Operators open the spray tank many times a day with wet gloves, so its screw caps must grip well and seal by hand force alone. Three fit each machine: two on the fillers, one under the drain, 300 a year.

The cap screws on a plastic neck with an external M154 x 3 thread, 24 mm long. Measured from the tank's face, the neck's flat rim is 38 mm up, 134 mm across inside and 150 outside. A closed-cell foam gasket, 130 x 152 x 4 mm, lies on this rim. It should be squeezed by about 1.3 mm and stay in the cap when the cap comes off. The cap must not touch the tank's face. At the drain, a hard landing gives 0.1 bar of liquid pressure. Sun, pesticide and fertiliser act on the cap for years.

Polypropylene resists the chemicals, and in a UV-stabilised grade the sun. I mould the cap with a plain, slightly tapered core and cut the M154 x 3 thread afterwards. At 300 a year that is simpler than a mould with an unscrewing core.

The body is 160 mm across and 40 mm high, which leaves 2.4 to 3 mm of wall behind the thread and ends 3.7 mm clear of the tank. Twenty-four ribs bring it out to 172 mm for a gloved hand. They taper toward the top, so they leave the mould freely.

The top is 3 mm thick. The liquid pushes it away from the rim, and the threaded wall holds it. Under 0.1 bar, as a plate held at its edge on a 154 mm circle and free to tilt there, it sees 1.28 x 0.01 x 77² / 3² = 8.4 MPa, which polypropylene bears easily. Above the thread the bore narrows to about 151 mm for the last millimetre. The 152 mm gasket is pressed in there and stays behind the thread when the cap is off.

The model, in CadQuery:

```python
"""Tank cap."""

import cadquery as cq

NECK_RING_H = 38
CAP_THREAD_D = 154
CAP_PITCH = 3
LID_D, LID_RIB_D, LID_H, LID_T, LID_RIBS = 160, 172, 40, 3, 24
GASKET_T = 4
GASKET_SQUEEZE = 1.3


def both_sides(points):
    """An outline from its half on +y."""
    return [*points, *((x, -y) for x, y in reversed(points))]


def outline(points, z):
    """A closed polygon at height z."""
    return cq.Wire.makePolygon([cq.Vector(x, y, z) for x, y in points], close=True)


def lathe(points):
    """The solid of a half section given as (radius, z)."""
    return cq.Workplane("XZ").polyline(points).close().revolve(360, (0, 0), (0, 1))


LID_TOP = NECK_RING_H + GASKET_T - GASKET_SQUEEZE + LID_T
CAP_CORE, CAP_SEAT = CAP_THREAD_D - 1.08 * CAP_PITCH, LID_TOP - LID_T - 1


def tank_cap_moulding():
    low, r = LID_TOP - LID_H, LID_D / 2
    body = lathe([(0, low), (r, low), (r - 0.7, LID_TOP - 2), (r - 2.7, LID_TOP), (0, LID_TOP)])
    foot = outline(both_sides([(LID_RIB_D / 2, 1.2), (r - 1.5, 2.4)]), low)
    tip = outline(both_sides([(r + 0.5, 0.8), (r - 1.5, 1.6)]), LID_TOP - 4)
    rib = cq.Solid.makeLoft([foot, tip])
    ribs = cq.Workplane("XY").polarArray(0, 0, 360, LID_RIBS).eachpoint(lambda loc: rib.moved(loc))
    hollow = lathe([(0, low), (CAP_CORE / 2 + 0.5, low), (CAP_CORE / 2, LID_TOP - LID_T), (0, LID_TOP - LID_T)])
    return body.union(ribs).cut(hollow)


thread_bore = (
    cq.Workplane("XY", origin=(0, 0, LID_TOP - LID_H))
    .circle(CAP_THREAD_D / 2)
    .extrude(CAP_SEAT - (LID_TOP - LID_H))
)

result = tank_cap_moulding().cut(thread_bore)
```
